- Carries and turns a rubber track at the front or rear end of its ground run. 2,400 a year.
- The axle lies 104 mm above the ground, and the track is 24 mm thick over its lugs.
- The track has two rows of guide horns, 28 mm high, 22 mm apart at their roots. The wheel runs between them, centred, over the row of pockets for the sprocket's teeth: each 20 mm wide and 37 mm long at the running face, at 60 mm pitch.
- Two sealed ball bearings, 17 x 40 x 12 mm, lie symmetrically about the wheel's middle plane, their outer faces 44 mm apart.
- Worst load: the machine's whole weight, 1,344 N, plus track tension. Speed about 90 rpm.
- Works in mud and grit, with stones between wheel and track.
- A low centre of mass is welcome, and tooling money is short.

The axle height less the track's thickness fixes the radius: 104 - 24 = 80 mm, so 160 mm across. I choose ductile iron, which stands a blow from a stone better than grey iron, and sand casting, which needs only a pattern. The wheel is turned all over and zinc plated, with the hub's ends plugged to keep the bearing seats bare: 0.008 mm of zinc would take 0.016 mm off each seat and double its press.

The rim is 16 mm wide, which leaves 3 mm to each row of horns. It rolls on the bridges between the pockets and dips up to 2.2 mm at each pocket. A wider rim wouldn't cure that, as only 1 mm of track lies between a pocket and the horns on either side. The disc stays flat down to 30 mm radius, so the 28 mm horns pass the hub freely. I keep it solid: it weighs about 2.4 kg, and that weight sits low.

The hub is 54 mm across and 44 mm long. A seat in each end, 39.985 mm across and 12 mm deep, gives the outer rings a light press. The 34 mm bore between them leaves a 3 mm shoulder for each ring, and a 0.5 mm chamfer leads the bearing in.

CAD program (build123d, mm):

```python
"""End wheel."""

from math import acos, sin, tan
from build123d import *

END_WHEEL_D = 160
WHEEL_W = 16
HUB_D = 54
HUB_W = 44
BEARING_D = 40
BEARING_W = 12
HUB_BORE = 34
SEAT_D = BEARING_D - 0.015


def outline(corners):
    """A face through corners (u, v) or (u, v, radius)."""
    points, spans = [Vector(*c[:2]) for c in corners], []
    for k, (corner, p) in enumerate(zip(corners, points)):
        a, b = (points[k - 1] - p).normalized(), (points[(k + 1) % len(points)] - p).normalized()
        r, half = corner[2] if len(corner) > 2 else 0, acos(max(a.dot(b), -1)) / 2
        spans.append((p + a * (r / tan(half)), p + (a + b).normalized() * (r / sin(half) - r), p + b * (r / tan(half))) if r else (p,))
    arcs = [Edge.make_three_point_arc(*s) for s in spans if len(s) == 3]
    lines = [Edge.make_line(a[-1], b[0]) for a, b in zip(spans, spans[1:] + spans[:1]) if (a[-1] - b[0]).length > 1e-6]
    face = Face(Wire(arcs + lines))
    return face if face.normal_at().Z > 0 else -face


def wheel_profile(d):
    """Half the section of a road wheel, from the middle of its bore outward."""
    return [(HUB_BORE / 2, 0), (HUB_BORE / 2, HUB_W / 2 - BEARING_W), (SEAT_D / 2, HUB_W / 2 - BEARING_W), (SEAT_D / 2, HUB_W / 2 - 0.5),
            (SEAT_D / 2 + 0.5, HUB_W / 2), (HUB_D / 2 - 1, HUB_W / 2), (HUB_D / 2, HUB_W / 2 - 1), (HUB_D / 2, WHEEL_W / 2 + 3),
            (HUB_D / 2 + 3, WHEEL_W / 2), (d / 2 - 2, WHEEL_W / 2), (d / 2, WHEEL_W / 2 - 2), (d / 2, 0)]


d = END_WHEEL_D

with BuildPart() as wheel:
    revolve(Plane.XZ * outline(wheel_profile(d)), Axis.Z)
    mirror(about=Plane.XY)

result = wheel.part
```
